- Holds plugs under the rear of a wafer box, by which a load port reads what the box contains.
- Datum: plane at the feet of the port's pins, origin on the wafer axis, y to the rear, z up. The plug openings face down at z = 2.
- Plugs: at (±38, 150), 18 across and 13 deep; at (±58, 120), 18 across and 7 deep; at (±68, 96), 20 across and 7 deep.
- It hangs from a plate 3 thick with its underside at z = 17 and its rear edge at y = 148. The plate has four bridges, 8 wide in x, at (±39, 94) and (±34, 120), with a window 3 x 4 at either side of each. Above the plate 5 mm are free.
- A groove ridge of the plate stands in the middle: x ±21.5, y 76 to 132. Keep clear of it.
- Pushed on from below by hand; no metal, no loose fasteners.
- Washed in water, stored at up to 70 °C; 100,000 a year.

The ridge takes the middle, so the pad is a U round it, joined behind it at y = 139 to 167. Six cups take the plugs.

It is injection moulded PC, cored from the hidden upper side to 2 mm walls, so the lower face has no thick spots to sink. The two 13 mm cups have floors 2 mm thick, which brings them to z = 17. Their front parts stand on the plate's rear edge and pass a plug's push into it.

Four hollow pegs hold it. Each ends in two legs, 1.8 mm thick, that pass the windows and straddle a bridge. Their barbs catch 0.5 mm over each edge of it. A slit from z = 8 upward gives the legs 15 mm in which to spread. The bore through each peg lets the mould reach the barbs from below, so no slide is needed.

The rear bridge also has a notched recess, 9 mm deep.

The part in build123d (millimetres):

```python
"""Info pad. White U round the rear groove, with cups for the info plugs, a notched recess and four hollow pegs."""

from math import radians, tan
from build123d import *

SHEET = 3
SOLE = 2
PLATE_Z = 17
PAD_FRONT, PAD_BACK, PAD_H, PAD_T = 80, 167, 13, 2
PAD = [(0, 139), (23, 139), (25, PAD_FRONT), (84, PAD_FRONT), (84, 107), (74, 117), (73, PAD_BACK)]
PAD_CUPS = [(38, 150, 18, 13), (58, 120, 18, 7), (68, 96, 20, 7)]  # x, y, diameter, depth; the deep ones stand on the plate
PAD_RECESS, PAD_NOTCH = (18, 9), (3.5, 6)  # half width, depth
PEG_AT, PEG_D, PEG_GAP = [(39, 94), (34, 120)], 10, 8
SIDES = (1, -1)
PEGS = [(s * x, y) for x, y in PEG_AT for s in SIDES]
STAND = (Align.CENTER, Align.CENTER, Align.MIN)


def both(points):
    """A half outline and its mirror image across x = 0."""
    return points + [(-x, y) for x, y in reversed(points) if x]


def frustum(start, end):
    """A drafted block between two level rectangles, each (x0, x1, y0, y1, z)."""
    (x0, x1, y0, y1, z0), (u0, u1, v0, v1, z1) = sorted([(*sorted(r[:2]), *sorted(r[2:4]), r[4]) for r in (start, end)], key=lambda r: r[4])
    with BuildPart() as part:
        with Locations(Pos(x0, y1, z0) * Rot(X=90)):
            add(Solid.make_wedge(x1 - x0, z1 - z0, y1 - y0, u0 - x0, y1 - v1, u1 - x0, y1 - v0))
    return part.part


def block(x0, x1, y0, y1, z0, z1, draft=1):
    """A rib, boss or pocket that narrows from z0 to z1."""
    d = abs(z1 - z0) * tan(radians(draft))
    (x0, x1), (y0, y1) = sorted((x0, x1)), sorted((y0, y1))
    return frustum((x0, x1, y0, y1, z0), (x0 + d, x1 - d, y0 + d, y1 - d, z1))


def pad_plan():
    with BuildSketch() as plan:
        Polygon(*both(PAD), align=None)
        fillet(plan.vertices().filter_by(lambda v: v.Y < 90), 16)
        fillet(plan.vertices().filter_by(lambda v: 100 < v.Y < 120), 8)
        fillet(plan.vertices().filter_by(lambda v: v.Y > 130 and abs(v.X) > 1), 3)
    return plan.sketch


def peg_bore():
    """The hollow of a peg, through which the mould reaches its barbs."""
    with BuildPart() as part:
        with Locations((0, 0, SOLE)):
            Cone(PEG_D / 2, PEG_GAP / 2 - 0.2, PLATE_Z - SOLE, align=STAND)
        add(block(-PEG_GAP / 2 - 0.4, PEG_GAP / 2 + 0.4, -2.3, 2.3, SOLE, PLATE_Z + SHEET + 0.2))
    return part.part


def peg():
    """A slit peg; its two barbed legs straddle a bridge of the coupling plate."""
    leg, barb, back, end = PEG_GAP / 2 + 1.9, PEG_GAP / 2 - 0.6, PLATE_Z + SHEET, PLATE_Z + 2 * SHEET
    with BuildPart() as part:
        with Locations((0, 0, SOLE)):
            Cone(PEG_D / 2 + 1.8, PEG_D / 2 + 1.1, PLATE_Z - SOLE, align=STAND)
        add(block(-leg, leg, -1.9, 1.9, PLATE_Z, end))
        add(block(-1.7, 1.7, -PEG_D, PEG_D, end, SOLE + 6), mode=Mode.SUBTRACT)
        add(frustum((-barb - 1.2, barb + 1.2, -3, 3, end), (-barb, barb, -3, 3, back)), mode=Mode.SUBTRACT)
    return part.part


(w, deep), (notch, notch_deep), bridge = PAD_RECESS, PAD_NOTCH, PAD[0][1]
with BuildPart() as part:
    with BuildSketch(Plane.XY.offset(SOLE)):
        add(pad_plan())
    extrude(amount=PAD_H, dir=(0, 0, 1), taper=-1)
    add(block(-w, w, bridge - 5, PAD_BACK - PAD_T, SOLE - 1, SOLE + deep), mode=Mode.SUBTRACT)
    add(block(-notch, notch, bridge, PAD_BACK + 5, SOLE - 1, SOLE + notch_deep), mode=Mode.SUBTRACT)
    with BuildPart(mode=Mode.SUBTRACT):
        with BuildSketch(Plane.XY.offset(SOLE + PAD_T)):
            add(pad_plan())
            offset(amount=-PAD_T)
        extrude(amount=PAD_H, dir=(0, 0, 1), taper=-1)
        add(block(-w - PAD_T, w + PAD_T, bridge - 5, PAD_BACK, SOLE - 1, SOLE + deep + PAD_T), mode=Mode.SUBTRACT)
    for x, y, d, depth in PAD_CUPS:
        with Locations((x, y, SOLE), (-x, y, SOLE)):
            Cone(d / 2 + 1.8, d / 2 + 1.5, depth + PAD_T, align=STAND)
            Cone(d / 2, d / 2 - 0.3, depth, align=STAND, mode=Mode.SUBTRACT)
    with Locations(*PEGS):
        add(peg())
        add(peg_bore(), mode=Mode.SUBTRACT)

result = part.part
```
